- Purpose: at the end of a robot's main swing, this piece pushes the tab of a loose stop ring.
- It hangs under a turning flange, 480 mm across and 26 mm thick. On its middle line the flange has a reamed 20 mm hole at radius 221 mm, and M12 clearance holes at radius 224 mm, 10° to each side. The threads are in the part above.
- The ring is 404 mm across and 25 mm thick, its top 13 mm below the flange. The tab's flanks are radial, with a root radius of 12 mm.
- Room: buffers begin at radius 244 mm; the base is 38 mm below the flange.
- It may span 34° at most, or the swing gets too short.
- Load, either way: 55 kN at the drive's peak; 220 kN once, in an overrun.
- 500 a year, outdoors never, hosed down often.

Contact pressure settles the material. A thickness of 25 mm overlaps the tab by 12 mm, and about 21 mm of straight flank touches. At 220 kN that is about 870 MPa, which would crush mild steel, so I use wear steel of 450 HB.

The outline is a sector from radius 204 to 240 mm, 16° to each side. It clears the ring by 2 mm and the buffers by 4. The inner corners are rounded to 12 mm, to pass the tab's root.

Laser cutting gives the outline. The holes need better accuracy and are made on the mill. Wear steel rusts under the hose, so the dog is then painted, but for its holes and the face that lies on the flange. A reamed 20 mm hole takes a hardened pin into the flange. The pin carries the push in shear: 220 kN over 314 mm² is 700 MPa. Two M12 screws, with heads sunk 13 mm, hold the dog against tipping, because the push acts about 19 mm below the flange.

The model, in CadQuery:

```python
"""Stop dog. The swing's axis is Z; the underside lies on z = 0, and the top, on z = 25, bears on the flange."""

import math
import cadquery as cq

CLEARANCE = {3: 3.4, 4: 4.5, 5: 5.5, 6: 6.6, 8: 9, 10: 11, 12: 13.5, 16: 17.5, 20: 22, 24: 26}
COUNTERBORE = {6: 11, 8: 15, 12: 20}


def polar(r, angle):
    return r * math.cos(math.radians(angle)), r * math.sin(math.radians(angle))


def circle_of(d, count, first=0):
    """The places on a bolt circle."""
    return tuple(polar(d / 2, first + 360 * k / count) for k in range(count))


A1_GEAR_FLANGE = 480
A1_GEAR_CASE_SPOTS = circle_of(448, 18, 10)
A1_GEAR_CASE_BOLT = 12
PIN_D = 20
STOP_RING_D = 404
TAB_ROOT = 12
STOP_AT = 180
DOG_HALF = 16


def sector(inner, outer, middle, half):
    """The outline between two radii, half degrees each side of middle."""
    return (
        cq.Workplane("XY")
        .moveTo(*polar(inner, middle - half))
        .lineTo(*polar(outer, middle - half))
        .threePointArc(polar(outer, middle), polar(outer, middle + half))
        .lineTo(*polar(inner, middle + half))
        .threePointArc(polar(inner, middle), polar(inner, middle - half))
        .close()
    )


DOG_T, DOG_AT = 25, STOP_AT - 180
DOG_PIN_SPOT = polar((STOP_RING_D + A1_GEAR_FLANGE) / 4, DOG_AT)
DOG_SPOTS = [(x, y) for x, y in A1_GEAR_CASE_SPOTS if abs(math.degrees(math.atan2(y, x)) - DOG_AT) < DOG_HALF]

dog = (
    sector(STOP_RING_D / 2 + 2, A1_GEAR_FLANGE / 2, DOG_AT, DOG_HALF)
    .extrude(DOG_T)
    .edges("|Z").edges("<X").fillet(TAB_ROOT)
    .edges("|Z").edges(">X").fillet(3)
)

# Holes for cap screws whose heads lie 1 below the face
underside = cq.Workplane(cq.Plane(origin=(0, 0, 0), xDir=(1, 0, 0), normal=(0, 0, -1)))
dog = (
    dog.copyWorkplane(underside)
    .pushPoints([(x, -y) for x, y in DOG_SPOTS])
    .cboreHole(CLEARANCE[A1_GEAR_CASE_BOLT], COUNTERBORE[A1_GEAR_CASE_BOLT], A1_GEAR_CASE_BOLT + 1)
    .copyWorkplane(underside)
    .pushPoints([DOG_PIN_SPOT])
    .hole(PIN_D)
)

result = dog
```
